- The lit button on a toy puppy's tummy: it passes light and works a key.
- Datum: x from the middle, y rearward from the body's joint, z up from the table.
- Window: a rounded triangle, point down, 38.3 × 34.9 mm, z 11.6 to 46.4. Its inner seat is at y = -15.4. From there it runs forward as a sleeve, narrowing by 1° a side, to the skin at about y = -30 at the lower tip and -21 at the top. Above z = 39 there is room behind it only within 6 mm of the middle.
- Guides: two posts along y, 5.3 mm across, at x = ±20.5, z = 26.
- Key: a rubber dome at x = 0, z = 32, touched at y = -12.9 on release; it closes 0.45 mm later.
- Lamps at (±11.5, 38.5) and (0, 19), tips at y = -14.
- Stop: a rim under the whole edge at y = -12.7, after 1.5 mm of stroke.
- A press at any edge must close the key. Push 110 N; falls of 850 mm; 60,000 a year.

Light has to come through, so this is a clear amber grade of ABS, injection moulded. The domed face is 2.2 mm thick. On its inner side stand 53 beads, 3.3 mm apart and 0.55 mm high, which spread the three lamps into a glow.

A 1.2 mm flange overlaps the seat by about 0.95 mm and keeps the button in. Above z = 39 it shrinks to a 12 mm lug to clear the shell. Two eyes with 5.8 mm bores ride on the posts and keep the button from turning.

The hard case is a press at the lower tip. The button then rocks about the top lug. Down to the stop, that would move the key 1.5 × 15.4 / 35.6 = 0.65 mm, but the sleeve checks it first: 0.25 mm of play above and below, over 15.6 mm of side, lets the key move only 0.5 × 15.4 / 15.6 = 0.49 mm before the button drags. That is just 0.04 mm more than the 0.45 it needs, and moulding tolerances can eat it up. Before the part is made, its side at the lower tip must stand in 0.2 mm further at the face, running out to nothing at the flange. The sleeve then allows 0.7 × 15.4 / 15.6 = 0.69 mm, and the key gets its full 0.65.

The stem is a cross of 1 mm ribs, which shades less light than a solid post. Inside, the face meets the sides in a 1 mm radius, so that a fall finds no sharp notch.

The part in build123d (millimetres):

```python
"""Belly button."""

import math
from functools import cache
from build123d import *

DRAFT, BUTTON_DRAFT = 0.5, 1  # degrees: on the stem; on the sides and the flange
LEAN, BUTTON_LEAN = (math.tan(math.radians(angle)) for angle in (DRAFT, BUTTON_DRAFT))
FAR = 45  # clear of the skin, to the front or the back
FLANGE_W = 1.3
FLANGE_T = 1.2
CAP_WALL = 2.2
CAP_SIDE = 1.8
BELLY_HALF = [(2.3, 12.7), (4.9, 14.9), (10, 20.2), (14.8, 26.6), (18, 33), (18.8, 38.2), (17.1, 41.8), (12.9, 44.5), (7, 45.8)]
BELLY = [(0, 11.9), *BELLY_HALF, (0, 46.1), *[(-x, z) for x, z in reversed(BELLY_HALF)]]
BELLY_CENTRE, BELLY_R, BELLY_EDGE = (0, 4.9, 20.6), 37.5, 0.8
BELLY_SEAT, BELLY_KEY_Z, BELLY_FLANGE_TO, BELLY_LUG_W, BELLY_STEM = -15.4, 32, 39, 12, 4.4
BELLY_FILLET, BELLY_CORE_TIP = 1.0, (0, 12.2)  # inside, the face meets the side wall in a radius, and the tip is blunter
GUIDE_EYE = (8.2, 5.8)  # outside and bore
BEAD_PITCH, BEAD_TOP, BEAD_R, BEAD_H = 3.3, 41, 1.6, 0.55
BEAD_ROWS = [8, 9, 10, 9, 8, 7, 4, 3, 2]
DOME_H = 4.4
DOME_PRELOAD = 0.3
MAIN_Y = -8.8
MAIN_SCREW = (20.5, 26)


def through(rows, count, closed=False):
    """count rows at even steps along a fair curve through the given ones."""
    rows = [*rows, rows[0]] if closed else list(rows)
    steps = [math.dist(a[:4], b[:4]) for a, b in zip(rows, rows[1:])]
    rates = [[(v - u) / h for u, v in zip(a, b)] for a, b, h in zip(rows, rows[1:], steps)]
    slopes, last = [*rates, rates[-1]], len(steps)
    for _ in range(30):
        for k in range(not closed, last):
            g, h = steps[k - 1], steps[k]
            slopes[k] = [(h * (3 * p - a) + g * (3 * q - b)) / (2 * (g + h)) for p, q, a, b in zip(rates[k - 1], rates[k], slopes[(k - 1) % last], slopes[k + 1])]
        if closed:
            slopes[last] = slopes[0]
        else:
            slopes[0], slopes[last] = ([(3 * r - s) / 2 for r, s in zip(rates[i], slopes[j])] for i, j in ((0, 1), (-1, -2)))
    out = []
    for i in range(count):
        s, k = i * sum(steps) / (count - (not closed)), 0
        while k < last - 1 and s > steps[k]:
            s, k = s - steps[k], k + 1
        t, h = s / steps[k], steps[k]
        out.append([(1 + 2 * t) * (1 - t) ** 2 * a + t * (1 - t) ** 2 * h * p + t * t * (3 - 2 * t) * b + t * t * (t - 1) * h * q for a, b, p, q in zip(rows[k], rows[k + 1], slopes[k], slopes[k + 1])])
    return out


def inset(outline, by):
    """A closed outline, drawn anticlockwise, moved inward."""
    ways = [Vector(a[1] - b[1], b[0] - a[0]).normalized() for a, b in zip([outline[-1], *outline], [*outline[1:], outline[0]])]
    return [(u + by * w.X, v + by * w.Y) for (u, v), w in zip(outline, ways)]


def lofted(rings):
    return Solid.make_loft([Wire([Edge.make_spline(ring, periodic=True, parameters=list(range(len(ring) + 1)))]) for ring in rings])


def drawn(outline, y0, y1, grown=0.0, lean=BUTTON_LEAN):
    """A prism along y, grown all round at y0, that narrows toward y1 by its draft."""
    return lofted([[Vector(x, y, z) for x, z in inset(outline, abs(y - y0) * lean - grown)] for y in (y0, y1)])


def pad(x, z, tip, root, size, corner=0.0, taper=DRAFT, edge=0.0):
    """An oblong block along y, of that size at its tip, that widens toward its root; edge rounds the rim of the tip."""
    with BuildPart() as block:
        for y in (tip, root):
            more = abs(y - tip) * math.tan(math.radians(taper))
            with BuildSketch(at_depth(y)), Locations((x, z)):
                if corner:
                    RectangleRounded(size[0] + 2 * more, size[1] + 2 * more, corner + more)
                else:
                    Rectangle(size[0] + 2 * more, size[1] + 2 * more)
        loft(ruled=True)
        if edge:
            fillet(block.edges().group_by(Axis.Y)[0 if tip < root else -1], edge)
    return block.part


def at_depth(y):
    """The plane across y in which a sketch has the puppy's x and z; it faces the front."""
    return Plane.XZ.offset(-y)


def both(places):
    return [(side * x, *rest) for x, *rest in places for side in (1, -1)]


BELLY_OUTLINE = through(BELLY, 80, closed=True)


def ball(r):
    return Solid.make_sphere(r, Plane(BELLY_CENTRE, x_dir=(0, 1, 0), z_dir=(1, 0, 0)))


def beads():
    """Rows of beads on the inner face, which spread the light."""
    out, r = [], BELLY_R - CAP_WALL + BEAD_R - BEAD_H
    for row, count in enumerate(BEAD_ROWS):
        z = BEAD_TOP - row * BEAD_PITCH * math.sqrt(3) / 2
        for x in [(k - (count - 1) / 2) * BEAD_PITCH for k in range(count)]:
            if math.hypot(x, z - BELLY_KEY_Z) > BELLY_STEM - 0.4:
                y = BELLY_CENTRE[1] - math.sqrt(r * r - x * x - (z - BELLY_CENTRE[2]) ** 2)
                out.append(Solid.make_sphere(BEAD_R, Plane((x, y, z), x_dir=(0, -1, 0), z_dir=(1, 0, 0))))
    return out


@cache
def make_belly_button():
    back = BELLY_SEAT + FLANGE_T
    with BuildPart() as hollow:
        add(drawn(through([BELLY_CORE_TIP, *BELLY[1:]], 80, closed=True), back + 2, -FAR + 8, 0.1 - CAP_SIDE))
        add(ball(BELLY_R - CAP_WALL), mode=Mode.INTERSECT)
        fillet(hollow.faces().filter_by(GeomType.SPHERE).edges(), BELLY_FILLET)
        add(beads(), mode=Mode.SUBTRACT)
        add([pad(0, BELLY_KEY_Z, MAIN_Y - DOME_H + DOME_PRELOAD, -FAR + 10, size) for size in ((BELLY_STEM, 1), (1, BELLY_STEM))], mode=Mode.SUBTRACT)
    with BuildPart() as flange:
        add(drawn(BELLY_OUTLINE, back, BELLY_SEAT, FLANGE_W))
        with Locations((BELLY_LUG_W / 2, back, BELLY_FLANGE_TO), (-BELLY_LUG_W / 2 - 20, back, BELLY_FLANGE_TO)):  # the shoulders leave no room for it
            Box(20, 6, 20, align=(Align.MIN, Align.CENTER, Align.MIN), mode=Mode.SUBTRACT)
        with BuildSketch(at_depth(back)):  # two eyes, which ride on the posts
            with Locations((0, MAIN_SCREW[1])):
                SlotCenterToCenter(2 * MAIN_SCREW[0], GUIDE_EYE[0])
            with Locations(*both([MAIN_SCREW])):
                Circle(GUIDE_EYE[1] / 2, mode=Mode.SUBTRACT)
        extrude(amount=FLANGE_T)
    with BuildPart() as button:
        add(drawn(BELLY_OUTLINE, back, -FAR + 8, 0.1))
        add(ball(BELLY_R), mode=Mode.INTERSECT)
        fillet(button.faces().filter_by(GeomType.SPHERE).edges(), BELLY_EDGE)
        add(flange.part)
        add(pad(0, BELLY_KEY_Z, MAIN_Y - DOME_H + DOME_PRELOAD, back - 1, (BELLY_STEM + 1, BELLY_STEM + 1)))
        add(hollow.part, mode=Mode.SUBTRACT)
    return button.part


result = make_belly_button()
```
